Behind the brush roller of a robot vacuum, grit can slip under and be left on the floor. A lip is wanted that stops it and leads it back up to the roller. Heights are from the floor, y runs rearward from the body's centre, in mm.
- Carrier: the flat underside of an ABS guard at height 4, free from y 38 to 58 but for two latch windows, which go through it from y 41 to 43.5, each from 39 to 51 to the side of the middle. The guard's mouth is 138 wide and its rear edge lies at y 38.
- Roller: 37 across, axis at y 20, height 18.5; it sweeps rearward along the floor.
- Guard and roller sit in one housing, hinged at y −28, height 18.5. It floats, and lets the lip rise by almost 7.
- The robot drives toward −y, over hard floors, joints and rugs.
- The lip must give way to bumps without tearing off.
- 50,000 a year.

The same section serves over the whole 138 mm, so I extrude it in EPDM and cut it to length; no mould is needed. EPDM bends over floor joints and stands wet dust.

A flange 8 wide and 1.2 thick is glued flat to the guard, from y 39 to 47. It bridges the two latch windows, which stay free of glue. From it a blade leans forward and down, ending 0.4 above the floor. Leaning forward, it works as a ramp: grit thrown back by the roller runs up it toward the mouth.

The blade's end is level at 0.4, from y 35.5 to 36.9, which keeps the blade 1.0 thick there. With a foot 1.0 above the floor and an end that slopes down and back to 0.4, grit between these heights would be wedged under it. Grit finer than 0.4 still passes under.

The blade thins from about 1.3 at the flange to 1.0 near the tip, so it bends easily. Driving forward, though, a bump that catches the tip pushes it back and at first down, so the blade has to lift the guard by 1 to 1.5 before it folds under; the floating housing allows that. The fold pries at the flange's front edge, so the glue must reach right up to y 39. The blade stays just over 5 mm clear of the roller, so the two cannot rub even when the lip is pushed about.

The model, in build123d:

```python
"""Guard lip."""

from build123d import *

DRAFT = 0.7
GUARD_Z = 4
MOUTH_HALF = 69
MOUTH_Y = (2, 38)


def outline(points, radius=0):
    """A polygon; a third number in a point is that corner's own radius."""
    clockwise = sum((b[0] - a[0]) * (b[1] + a[1]) for a, b in zip(points, [*points[1:], points[0]])) > 0
    face = Face(Wire.make_polygon([p[:2] for p in points[:: -1 if clockwise else 1]]))
    for p in points:
        if r := (p[2] if len(p) > 2 else radius):
            face = face.fillet_2d(r, [face.vertices().sort_by_distance((*p[:2], 0))[0]])
    return face


def pad(sketch, start, end, draft=DRAFT, on=Plane.XY, mode=Mode.ADD):
    """Extrudes from one height to another, narrowing by the draft."""
    faces = sketch if isinstance(sketch, list) else [sketch]
    extrude([on.offset(start) * face for face in faces], end - start, taper=draft, mode=mode)


def lip_section():
    return [(MOUTH_Y[1] + y, z) for y, z in ((9, GUARD_Z), (1, GUARD_Z), (-2.5, 0.4), (-1.1, 0.4), (1.6, GUARD_Z - 1.2), (9, GUARD_Z - 1.2))]  # the blade's end is level, so that it wedges no grit


with BuildPart() as lip:
    pad(outline(lip_section()), -MOUTH_HALF, MOUTH_HALF, 0, Plane.YZ)

result = lip.part
```
